- One of a pair that guides a nut-driving tool as it moves 60 mm forward and back at every clamp, millions of times.
- Datum: the rear face of the front wall, which is 16 mm thick with a 13.5 mm hole on the rod's axis.
- Rear support: a 12 mm plate whose near face lies 242 mm behind the datum, with a 25.05 mm bore.
- The tool's slide runs on bronze bushes of 25 mm bore. A return spring of 28 mm bore surrounds the rod.
- Load: about 450 N sideways, from the tool's torque and weight.
- The rod must go in and out from the rear, with slide and spring in place.
- Fine sawdust; 60 a year.

The rod has to slide in from the rear through bore, bushes and spring, so it keeps one diameter over its whole length. Ground and hardened 25 mm shafting comes ready for bronze bushes and resists wear from the dust.

With 450 N in the middle of a 242 mm span it bends about 0.03 mm, so the bushes, not the stiffness, decide the size.

It is 256 mm long: 242 mm of span, 12 mm in the rear plate and 2 mm proud, where it can be pushed or gripped. The front end butts against the wall and is held by one M12 screw through it. Its hole is 30 mm deep.

That end is faced, drilled, tapped and given a 1 mm chamfer. The rear end is only cut to length and its edge broken by 0.3 mm, since a cut edge left sharp would stand just where a hand pushes. The ground surface stays as bought.

The part in CadQuery (millimetres):

```python
"""Guide rod along z: its rear end lies on z = 0, and its tapped front end, at z = 256, butts against the front wall, the brief's datum."""

import cadquery as cq

ROD_BAR = dict(type="round", d=25)
HEAVY = 12
WALL_U = -20
WALL_T = 16
BULKHEAD_U = -278
ROD_LEAD, ROD_HOLE = 1, 30
EDGE_BREAK = 0.3  # on the rear end, where a hand pushes
ROD_L = WALL_U - WALL_T - BULKHEAD_U + HEAVY + 2

result = (
    cq.Workplane("XY")
    .circle(ROD_BAR["d"] / 2)
    .extrude(ROD_L)
    .faces(">Z")
    .edges()
    .chamfer(ROD_LEAD)
    .faces("<Z")
    .edges()
    .chamfer(EDGE_BREAK)
    .faces(">Z")
    .workplane()
    .hole(12, ROD_HOLE)
)
```
